An insulated soft box on a delivery robot needs a floor and a roof, and one pattern should do for both. Ten boxes a year makes twenty.

The box's walls are 1.5 mm cloth, 364 x 490 mm outside, with upright corners of 14 mm outer radius. Round the outer edge runs a binding tape, 10 mm high. A single line of stitching has to hold tape, wall and this part together. A 20 mm foam sheet is glued to its inner face.

As the floor it carries 10 kg of groceries when someone lifts the box by its handles, and it rubs on the deck. As the roof it lies in the rain. It is wiped down every day.

I use the same kind of cloth as the walls, polyurethane-coated polyester 1.5 mm thick. It sheds rain, wipes clean, and sews to them without one layer pulling on the other.

The panel fits inside the walls, so its outline is 361 x 487 mm. Along each side a 14 mm seam allowance turns up against the wall. The stitches run within the 10 mm tape, so 4 mm of cloth is left beyond its edge to keep the thread from tearing out.

Cloth turned up round a corner would bunch, so the allowance stops 14 mm short of each corner, and the flat part is rounded there to follow the wall. That leaves about 1,580 mm of seam. With 10 kg inside, it carries 98 / 1,580 = 0.06 N per mm.

As the roof, the panel would let rain in if it were only sewn. At each corner about 20 mm of its edge only butts on the wall, unsewn, with a notch of 1.5 x 3 mm at either end. So once sewn, the roof gets a 5 mm wide bead of flexible polyurethane sealant all round where it meets the wall, pressed into the corners and notches. That width covers the 3 mm of a notch and the wall's 1.5 mm edge. The sealant bonds to the cloth's coating and bends with it, but needs a day to cure before the box goes out.

Cutting flat by laser needs no die for twenty a year. Cloth coated with PVC must not be used instead: under the laser it gives off hydrogen chloride, which is toxic. The allowance is folded by hand at the sewing machine.

The part in CadQuery (millimetres):

```python
"""Box panel. Floor or roof. Its seam allowance, clipped at the corners, turns up inside the wall: the seam runs through binding, wall and allowance.
Once sewn, the roof's edge is sealed to the wall all round."""

import cadquery as cq

BOX_W = 364
BOX_L = 490
BOX_R = 14
CLOTH = 1.5
ALLOWANCE = 14


def flange(section, length, t, r, leg):
    """A flange on a sheet that lies on z = 0. Its outer face stands on the section's origin, with the sheet towards local +x."""
    root = r + t + 0.5
    return (
        section.moveTo(0, leg)
        .lineTo(0, r + t)
        .tangentArcPoint((r + t, 0), relative=False)
        .lineTo(root, 0)
        .lineTo(root, t)
        .lineTo(r + t, t)
        .tangentArcPoint((t, r + t), relative=False)
        .lineTo(t, leg)
        .close()
        .extrude(length / 2, both=True)
    )


INNER_W, INNER_L = BOX_W - 2 * CLOTH, BOX_L - 2 * CLOTH

r = BOX_R - CLOTH
side_notches = (
    cq.Workplane("XY")
    .pushPoints([(-INNER_W / 2, 0), (INNER_W / 2, 0)])
    .rect(4 * CLOTH, INNER_L - 2 * r)
    .extrude(CLOTH)
)
end_notches = (
    cq.Workplane("XY")
    .pushPoints([(0, -INNER_L / 2), (0, INNER_L / 2)])
    .rect(INNER_W - 2 * r, 4 * CLOTH)
    .extrude(CLOTH)
)
panel = (
    cq.Workplane("XY")
    .rect(INNER_W, INNER_L)
    .extrude(CLOTH)
    .edges("|Z")
    .fillet(r)
    .cut(side_notches)
    .cut(end_notches)
)

side = flange(cq.Workplane("XZ", origin=(-INNER_W / 2, 0, 0)), INNER_L - 2 * BOX_R, CLOTH, CLOTH, ALLOWANCE)
end = flange(cq.Workplane("YZ", origin=(0, -INNER_L / 2, 0)), INNER_W - 2 * BOX_R, CLOTH, CLOTH, ALLOWANCE)

result = (
    panel.union(side)
    .union(side.mirror("YZ"))
    .union(end)
    .union(end.mirror("XZ"))
)
```
